Each leg of our stacker ends in a small bogie with two rollers, which rocks 3 degrees each way over floor joints. I need the pin it rocks on: two a truck, 400 a year.

Measured from the leg's centre line, the bogie's two bronze bushes run from 37 to 49.5 mm on each side, with a 20 mm bore. Outside them stand the leg's cheeks, from 50 to 70 mm, with reamed 20 mm holes. An M8 set screw comes down through each cheek onto the pin.

The bogie carries 7 kN. A hollow fork lowers over the whole leg, and its inner walls are 84 mm from the centre line. The truck crosses joints all day in concrete dust, and the pin must come out for repair.

Dust and small rocking movements wear a pin before they break it. So it is 42CrMo4, turned, induction hardened and ground, and the bronze bushes are the part that wears.

Strength isn't critical. Each bush puts 3.5 kN about 17 mm from the middle of its cheek, so 59 N m on a 20 mm pin gives about 75 MPa. Pressure in a bush is 3,500 / (20 x 12.5) = 14 MPa.

The diameter is 19.94 mm, which leaves 0.06 to turn in the bushes and to slide out of the cheeks. The length is 140 mm, flush with the cheeks' outer faces, so 14 mm remains to the fork on each side. There is no head or groove. Both ends have 1 mm chamfers to find the holes.

CAD program (build123d, mm):

```python
"""Bogie pin. It lies along z from one end at z = 0; the leg's centre line crosses it at z = 70."""

from build123d import *

LEG_W = 100
CHEEK_T = 20
BOGIE_PIN_D = 20
RUNNING = 0.06


def turned(profile, plane=Plane.XY, mode=Mode.ADD):
    """Revolves an outline of (radius, height) about the plane's normal."""
    with BuildSketch(Plane(plane.origin, plane.x_dir, -plane.y_dir)) as section:
        Polygon(*profile, align=None)
    revolve(section.sketch, Axis(plane.origin, plane.z_dir), mode=mode)


r, length = (BOGIE_PIN_D - RUNNING) / 2, LEG_W + 2 * CHEEK_T
with BuildPart() as part:
    turned([(0, 0), (r - 1, 0), (r, 1), (r, length - 1), (r - 1, length), (0, length)])

result = part.part
```
